- Joins a drone's folding arm tube to its hinge and houses the lock. From the pivot: x along the arm, y along the pivot, z up.
- Hinge plates lie at y = ±17 mm: M3 screws at x = 23 and 33, 3 mm dowels at x = 18 and 38.
- In flight an M5 stop screw's 3.5 mm flat point bears at x = 14.5, z = 10.
- A 6.96 x 25 mm lock bolt slides on the x axis. Drawn back, its tip is at x = 14.5; it moves 5.5 mm inward and 1 mm outward. Its spring needs a seat at x = 42.
- A 5 mm upright rod crosses the drawn bolt at x = 28.5; its knobs start at z = ±19.3.
- The eight-sided tube starts at x = 41, 23 x 36 mm inside with 5.4 mm corner facets. A 2.1 mm pin hole crosses it along y at x = 66.
- Six motor leads pass through.
- Load: 30 N up at x = 400.
- 600 a year, outdoors.

The 30 N makes 12 N m at the pivot, so the stop point presses with 12 / 0.010 = 1,200 N. On its 3.5 mm flat that is 125 MPa, which 6061-T6 takes. The root is milled from bar, because bores, slots and plug must line up.

The body is 34 mm wide only at two 9 mm high pads for the hinge plates, then slopes in to 25 mm. A 7 mm bore guides the bolt. The 11.5 x 5.2 mm upright slot ends the rod's travel both ways.

Two lead openings, 5.4 mm wide and 30 mm high, flank the bore and leave 1 mm of wall beside it. The hinge plates' screws get 7 mm of thread in the metal outside these openings.

The plug reaches 38 mm into the tube, one and a half tube widths, with 0.1 mm all round for glue. It is hollowed to a 1.2 mm wall for lightness and for the leads. A 2 mm cross pin backs up the bond.

The model, in build123d:

```python
"""Arm root."""

from math import sqrt
from build123d import *

LEAD_IN = 0.4
CORNER = 4.2  # inside corners for an 8 mm cutter
CROSS_PIN_D = 2
CROSS_PIN_INSET = 13  # from the end of a tube or plug
PLATE_T = 2.5
TUBE_WALL = 1
PIVOT_Z = 17
KNUCKLE = PIVOT_Z - PLATE_T  # from the pivot to the root's inner end, where the stop screw bears
BARREL_L = 32
BUSH_T = 1
ROOT_W = BARREL_L + 2 * BUSH_T
ROOT_END, ROOT_PAD = 41, 9
PLUG_L, PLUG_WALL, POCKET_FLOOR, POCKET_CORNER, GLUE = 38, 1.2, 43.5, 8, 0.1  # bonded over one and a half tube widths
ROOT_PIN_X = ROOT_END + PLUG_L - CROSS_PIN_INSET
WAY_Y, WAY_W, WAY_STEP = 7.2, 5.4, 39.5  # ways for the flight motors' leads
ARM_WAY_L = (30, 26)
CHEEK_SCREWS = (23, 33)
CHEEK_DOWELS = (18, 38)
DOWEL_SEAT = 2.98
BOLT_D = 7
BOLT_THROW, BOLT_SPARE = 5.5, 1
SEAT_DRILL = 6.8
BOLT_GUIDE_END = 41
SPRING_SEAT = 42
LOCK_X = 28.5
LOCK_ROD_D = 5
LOCK_SLOT = 5.2
ARM_W, ARM_H, ARM_FACET, ARM_EDGE = 25, 38, 6, 2.6
DOWN = (Align.CENTER, Align.CENTER, Align.MAX)


def grid(width, height, centre=(0, 0)):
    return [(centre[0] + i * width / 2, centre[1] + j * height / 2) for i in (-1, 1) for j in (-1, 1)]


def mirrored(x, y):
    return sorted(set(grid(2 * x, 2 * y)))


def facing(point, normal):
    """A place on a face, with z along the face's outward normal."""
    return Location(Plane(point, z_dir=normal))


def outline(points):
    """A polygon in the sketch, whichever way round its corners are listed."""
    area = sum(a[0] * b[1] - b[0] * a[1] for a, b in zip(points, [*points[1:], points[0]]))
    return Polygon(*(points if area > 0 else points[::-1]), align=None)


def near(sketch, *points):
    return [sketch.vertices().sort_by_distance((*p, 0))[0] for p in points]


def bore(diameter, depth):
    Cylinder(diameter / 2, depth, align=DOWN, mode=Mode.SUBTRACT)


def lead_in(diameter, size=LEAD_IN):
    Cone(diameter / 2, diameter / 2 + size, size, align=DOWN, mode=Mode.SUBTRACT)


def cross_hole(point, normal, diameter=CROSS_PIN_D):
    with Locations(facing(point, normal)):
        Hole(diameter / 2)


def arm_section(grow=0.0, x=0.0):
    with BuildSketch(Plane.YZ.offset(x)) as section:
        Rectangle(ARM_W + 2 * grow, ARM_H + 2 * grow)
        chamfer(section.vertices(), ARM_FACET + grow * (2 - sqrt(2)))
        fillet(section.vertices(), max(ARM_EDGE + grow, ARM_EDGE))
    return section.sketch


def root_section(quarter, hollow_corners=()):
    half = quarter + [(-y, z) for y, z in quarter[::-1]]
    with BuildSketch(Plane.YZ.offset(KNUCKLE)) as section:
        outline(half + [(y, -z) for y, z in half[::-1]])
        if hollow_corners:
            fillet(near(section, *hollow_corners), CORNER)
    return section.sketch


DOWEL_HOLES = [((x, s * ROOT_W / 2, 0), (0, s, 0)) for x in CHEEK_DOWELS for s in (-1, 1)]
ROOT_PIN = ((ROOT_PIN_X, 0, 0), (0, 1, 0))


def root(section, plug, pocket, height, ways):
    """Carries the lock bolt, takes a cheek on each side, and is bonded and pinned into its tube."""
    with BuildPart() as part:
        extrude(section, amount=ROOT_END - KNUCKLE, dir=(1, 0, 0))
        extrude(plug, amount=PLUG_L, dir=(1, 0, 0))
        chamfer(part.faces().sort_by(Axis.X)[-1].edges(), LEAD_IN)
        extrude(pocket, amount=ROOT_END + PLUG_L - POCKET_FLOOR, dir=(1, 0, 0), mode=Mode.SUBTRACT)
        for length, end in zip(ways, (WAY_STEP, POCKET_FLOOR)):
            with BuildSketch(Plane.YZ.offset(KNUCKLE)):
                with GridLocations(2 * WAY_Y, 0, 2, 1):
                    SlotOverall(length, WAY_W, rotation=90)
            extrude(amount=end - KNUCKLE, mode=Mode.SUBTRACT)
        with Locations(facing((KNUCKLE, 0, 0), (-1, 0, 0))):
            bore(BOLT_D, BOLT_GUIDE_END - KNUCKLE)
            bore(SEAT_DRILL, SPRING_SEAT - KNUCKLE)
            lead_in(BOLT_D)
        with BuildSketch():
            with Locations((LOCK_X + (BOLT_SPARE - BOLT_THROW) / 2, 0)):
                SlotOverall(BOLT_SPARE + BOLT_THROW + LOCK_ROD_D, LOCK_SLOT)
        extrude(amount=height / 2, both=True, mode=Mode.SUBTRACT)
        with Locations(*[facing((x, s * ROOT_W / 2, 0), (0, s, 0)) for x in CHEEK_SCREWS for s in (-1, 1)]):
            bore(3, ROOT_W / 2 - WAY_Y - 1)
        with Locations(*[facing(*hole) for hole in DOWEL_HOLES]):
            bore(DOWEL_SEAT, ROOT_W / 2 - WAY_Y)
        cross_hole(*ROOT_PIN)
    return part.part


def arm_pocket():
    wall = TUBE_WALL + GLUE + PLUG_WALL
    with BuildSketch(Plane.YZ.offset(POCKET_FLOOR)) as pocket:
        RectangleRounded(ARM_W - 2 * wall, ARM_H - 2 * wall, POCKET_CORNER)
    return pocket.sketch


waist = (ARM_W / 2, (ROOT_PAD + ROOT_W - ARM_W) / 2)
quarter = [(ROOT_W / 2, ROOT_PAD / 2), waist, (ARM_W / 2, ARM_H / 2 - ARM_FACET), (ARM_W / 2 - ARM_FACET, ARM_H / 2)]

result = root(root_section(quarter, mirrored(*waist)), arm_section(-TUBE_WALL - GLUE, ROOT_END), arm_pocket(), ARM_H, ARM_WAY_L)
```
